- Job: one of two beams that carry a filled 2000 kg transformer across the base of an outdoor substation.
- Datum: middle of the beam, at the underside of the base; y runs along the beam.
- Side rails: channels 127 high with 6.35 walls and 76.2 flanges, open toward the beam. Their outer faces are at y = ±1050.
- Above: a 3 mm floor sheet has its underside level with the tops of the rails, at 127. It is held by M8 screws at y = ±900.
- Feet: M12 bolts at y = ±350, put in from above. Each foot brings 5 kN.
- Below: a welded sump sheet, its top at 1.9. Nobody can reach a nut from underneath.
- Spilt oil must be able to flow past the beam from one side to the other.
- Painted together with the base; damp and oil.
- 240 a year.

The beam has to fill the height between sump sheet and floor, take two loads of 5 kN and hold bolts that have no nuts. A channel folded from 7.94 mm S235 does all three: 125 high, with 70 mm flanges.

With the supports at the rail webs, the moment is 5 kN x 0.69 m = 3.5 kN m. The section modulus is about 75 cm³, so the stress is near 50 MPa. Thinner plate would carry that too. The thread decides: 7.94 mm gives an M12 bolt 4.5 turns, and 4.76 mm would give only 2.7. So the M12 and M8 holes are tapped straight into the top flange.

The flanges stop at the tips of the rail flanges. Only the web goes on to the rail webs, cut back to between 24 and 103 high. That leaves almost 18 mm above the rail's lower flange, where oil passes.

The blank is laser cut and folded, then welded in.

The model, in FreeCAD:

```python
"""Transformer bearer."""

import FreeCAD as App
import Part
from FreeCAD import Vector

SKIN_T = 1.9
THICK_T = 7.94
HEAVY_BEND_R = 10  # inside radius in sheet over 6 mm; thinner sheet bends at one thickness
BOTH = (-1, 1)
WIDTH = 2100
BASE_H, BASE_FLANGE, BASE_WALL = 127, 76.2, 6.35
CROSS_FLANGE = 70  # cross members
SKID_Y = 350
FLOOR_SCREW_Y = 900


def about(size, middle=0):
    """The two ends of a size that lies about a middle."""
    return middle - size / 2, middle + size / 2


def mirrored(*values):
    return sorted(side * value for value in values for side in BOTH)


def block(xs, ys, zs):
    return Part.makeBox(xs[1] - xs[0], ys[1] - ys[0], zs[1] - zs[0], Vector(xs[0], ys[0], zs[0]))


def bent_block(xs, ys, zs, radius):
    """A block with its two long edges on the low x side rounded."""
    shape = block(xs, ys, zs)
    middle = sum(ys) / 2
    edges = [e for e in shape.Edges
             if abs(e.CenterOfMass.x - xs[0]) < 0.01 and abs(e.CenterOfMass.y - middle) < 0.01]
    return shape.makeFillet(radius, edges)


t = THICK_T
taps = {8: mirrored(FLOOR_SCREW_Y), 12: mirrored(SKID_Y)}

half = CROSS_FLANGE / 2
length = about(WIDTH - 2 * BASE_FLANGE)
outside = bent_block((-half, half), length, (SKIN_T, BASE_H), HEAVY_BEND_R + t)
inside = bent_block((t - half, half), length, (SKIN_T + t, BASE_H - t), HEAVY_BEND_R)
part = outside.cut(inside)

web = block((-half, t - half), about(WIDTH - 2 * BASE_WALL), (24, BASE_H - 24))
part = part.fuse(web).removeSplitter()

holes = [Part.makeCylinder(d / 2, t + 2, Vector(0, y, BASE_H - t - 1))
         for d, ys in taps.items() for y in ys]
part = part.cut(holes)

result = part
Part.show(result)
```
